- Spans the top of a drawer opening, carries the worktop's edge and holds the bank's lock.
- Datum: middle of the opening x = 0, cabinet face y = 0, worktop underside z = 0.
- Drawer side walls, to which the rail is MIG welded before coating: inner faces at x = ±296, top edges at z = -34, front edges at y = 2.4.
- The top drawer's front ends at z = -93.5 and must move freely.
- Bought cylinder lock: 19 mm thread with two upright flats 16 mm apart, axis at x = 0, z = -43.
- Worktop screws, 4.8 mm, at x = ±230, y = 23, driven from below.
- The worktop presses with 870 N, spread along the rail. On an uneven floor the cabinet twists, and one screw is pushed sideways with about 300 N.
- Two per bench: 3,000 a year.

The rail can be 91 mm high and still clear the drawer by 2.5 mm. Folded from 1.2 mm DC01 with a 34 mm top flange and a 12 mm lower lip, it has a section modulus of about 3,200 mm³. The worktop's 870 N gives 64 N m, or 20 MPa. The lock hole lies near mid-height, where bending hardly loads the sheet.

Sideways push is the harder case, because it enters at the thin top flange. Laps 34 mm deep at both ends lie against the side walls. I let the flange meet the laps with a 0.2 mm gap, then MIG weld and sand both corners. The push then goes straight into the laps and doesn't work at the fold.

Laser cutting gives the 19.4 mm hole its flats, 16.4 mm apart, which stop the cylinder turning. Powder coating follows.

CAD program (OpenSCAD, mm):

```openscad
// Lock rail.

$fn = 96;

TOP = 968;
T = 1.2;
RAIL_TOP = 34;
RAIL_LIP = 12;
SCREW_IN = 23;
SCREW_HOLE = 5.5;
LOCK_SCREWS = [-230, 230];
DRAWER_W = 565;
CORNER_GAP = 0.2;
SLIDE_T = 13.5; // gap at each side of the drawer for its slide, which takes 12.7 to 14.4
JAMB = DRAWER_W / 2 + SLIDE_T;
LOCK_Z = 925;
LOCK_RAIL_Z = 877;
BARREL_D = 19;
BARREL_FLATS = 16;

BEND = 2 * T; // outside radius of the folds

low = LOCK_RAIL_Z - TOP;
eps = 0.01;

// points of an arc about c, from angle a to angle b
function arc(c, r, a, b, n = 24) =
    [for (i = [0:n]) c + r * [cos(a + (b - a) * i / n), sin(a + (b - a) * i / n)]];

// top flange, front and bottom lip
module rail() {
    rotate([90, 0, 90])
        linear_extrude(2 * (JAMB - 2 * T), center = true)
            polygon(concat(
                [[RAIL_TOP, 0]],
                arc([BEND, -BEND], BEND, 90, 180),
                arc([BEND, low + BEND], BEND, 180, 270),
                [[RAIL_LIP, low], [RAIL_LIP, low + T]],
                arc([BEND, low + BEND], BEND - T, 270, 180),
                arc([BEND, -BEND], BEND - T, 180, 90),
                [[RAIL_TOP, -T]]
            ));
}

// laps on the slide walls
module laps() {
    translate([0, 0, low + 2 * T])
        linear_extrude(-low - 4 * T)
            polygon(concat(
                [[-JAMB, RAIL_TOP]],
                arc([BEND - JAMB, BEND], BEND, 180, 270),
                arc([JAMB - BEND, BEND], BEND, 270, 360),
                [[JAMB, RAIL_TOP], [JAMB - T, RAIL_TOP]],
                arc([JAMB - BEND, BEND], BEND - T, 360, 270),
                arc([BEND - JAMB, BEND], BEND - T, 270, 180),
                [[T - JAMB, RAIL_TOP]]
            ));
}

// beyond the bends the top flange meets the laps; both corners are MIG welded and sanded flush
module flange() {
    rotate([90, 0, 90])
        linear_extrude(2 * (JAMB - T - CORNER_GAP), center = true)
            translate([2 * T, -T])
                square([RAIL_TOP - 2 * T, T]);
}

module lap_tops() {
    translate([0, 0, -2 * T - CORNER_GAP])
        linear_extrude(T)
            for (x = [-JAMB, JAMB - T])
                translate([x, 2 * T])
                    square([T, RAIL_TOP - 2 * T]);
}

module screw_holes() {
    for (x = LOCK_SCREWS)
        translate([x, SCREW_IN, -2 * T])
            cylinder(d = SCREW_HOLE, h = 2 * T + eps);
}

// double-flatted hole for the lock barrel
module barrel() {
    translate([0, -eps, LOCK_Z - TOP])
        rotate([-90, 0, 0])
            linear_extrude(T + 2 * eps)
                intersection() {
                    circle(r = BARREL_D / 2 + 0.2);
                    square([BARREL_FLATS + 0.4, 2 * BARREL_D], center = true);
                }
}

difference() {
    union() {
        rail();
        laps();
        flange();
        lap_tops();
    }
    screw_holes();
    barrel();
}
```
